Each side of a robot's wrist has a short cross shaft with a bevel gear of up to 74 mm diameter inside and a belt pulley outside, and this part carries it. Distances run outward from the wrist's middle plane: the wrist has a 78 mm bore, a flat seat at 90 mm, and outside that a 108 mm recess up to 100 mm. The seat has four M5 threads on a 92 mm circle. The shaft takes two bearings of 17 x 35 x 10 mm, at 64 to 74 and 88 to 98 mm, with a 17 x 30 x 7 mm lip seal between them to keep gear grease from the belt. The belt pulls with about 600 N at 114 mm. The shaft, gear and pulley must go in and come out with the part as one unit. 600 are needed a year.

Everything here is round about one axis, so the part is turned from 6061-T6 bar, which keeps the wrist light. The body is 0.04 mm under the 78 mm bore and 26 mm long. A 106 mm flange, 8 mm thick, rests on the seat at 90 mm and takes four M5 screws on a 92 mm circle. It is set in liquid gasket, or grease would creep out round the body.

Both bearing seats are 34.99 mm, a light press for the outer rings. Between them a 14 mm land is bored to 30 mm: it gives each bearing a shoulder and holds the seal. The belt pulls outside both bearings, so the outer one carries 600 x 45 / 24 = 1.1 kN.

The gear, at 74 mm, passes through the 78 mm bore, so the loaded unit slides in from outside. Getting it out again takes more than a pull: the gasket holds the flange, which lies 2 mm deep in its recess with 1 mm of room round it, so no lever gets under. The flange therefore has two M5 threads right through it, opposite each other on the 92 mm circle and midway between the screw holes. Two of its own screws, driven in there, push it off the seat. Lead-ins of 0.5 mm help the bearings start. The seal needs a gentler one: a sharp edge on the 30 mm bore, at 88 mm, can shave its rubber as it is pressed in. That edge has a lead-in 1 mm long at 20 degrees to the axis, which opens it to 30.7 mm and still leaves the outer bearing a shoulder 2 mm wide.

The part in CadQuery (millimetres):

```python
"""Cartridge."""

import math
import cadquery as cq

CLEARANCE = {3: 3.4, 4: 4.5, 5: 5.5, 6: 6.6, 8: 9, 10: 11, 12: 13.5, 16: 17.5, 20: 22}  # ISO 273, medium

PRESS = 0.01  # bearing seats are so much under the outer rings
SLIP = 0.04  # spigots are so much under their seats
CROSS_BEARING = (17, 35, 10)  # 6003
CROSS_BEARING_Y = (64, 88)
CARTRIDGE = (78, 106, 90)  # body, flange, seat from the wrist's middle
BOLT_SIZE = 5
BOLT_CIRCLE = 92
PULLEY_Y = 98
CROSS_HOUSING = CROSS_BEARING[1] - PRESS  # as N7

CROSS_SHOULDER_BORE = 30
SEAL_LEAD = (1, 20)  # lead-in for the seal, at the outer end of that bore: length, degrees to the axis
chamfer = 0.5

start = CROSS_BEARING_Y[0]
inner, outer = CROSS_BEARING_Y
body, flange, shoulder = (CARTRIDGE[0] - SLIP) / 2, CARTRIDGE[1] / 2, CARTRIDGE[2]
seat = CROSS_HOUSING / 2
(length, angle), r = SEAL_LEAD, CROSS_SHOULDER_BORE / 2

profile = [
    # body and flange
    (seat + chamfer, start),
    (body - chamfer, start),
    (body, start + chamfer),
    (body, shoulder),
    (flange - chamfer, shoulder),
    (flange, shoulder + chamfer),
    (flange, PULLEY_Y - chamfer),
    (flange - chamfer, PULLEY_Y),
    # outer bearing seat
    (seat + chamfer, PULLEY_Y),
    (seat, PULLEY_Y - chamfer),
    (seat, outer),
    # shoulder bore with the seal's lead-in
    (r + length * math.tan(math.radians(angle)), outer),
    (r, outer - length),
    (r, inner + CROSS_BEARING[2]),
    # inner bearing seat
    (seat, inner + CROSS_BEARING[2]),
    (seat, start + chamfer),
]
housing = cq.Workplane("XZ").polyline(profile).close().revolve(360, (0, 0, 0), (0, 1, 0))

# clearance holes for the screws
housing = (
    housing.faces(">Z")
    .workplane(origin=(0, 0, 0))
    .polarArray(BOLT_CIRCLE / 2, 45, 360, 4)
    .hole(CLEARANCE[BOLT_SIZE])
)

# two of the same screws, driven through threads in the flange, push it off its seat
housing = (
    housing.faces(">Z")
    .workplane(origin=(0, 0, 0))
    .pushPoints([(BOLT_CIRCLE / 2, 0), (-BOLT_CIRCLE / 2, 0)])
    .hole(BOLT_SIZE)  # M5, right through
)

result = housing
```
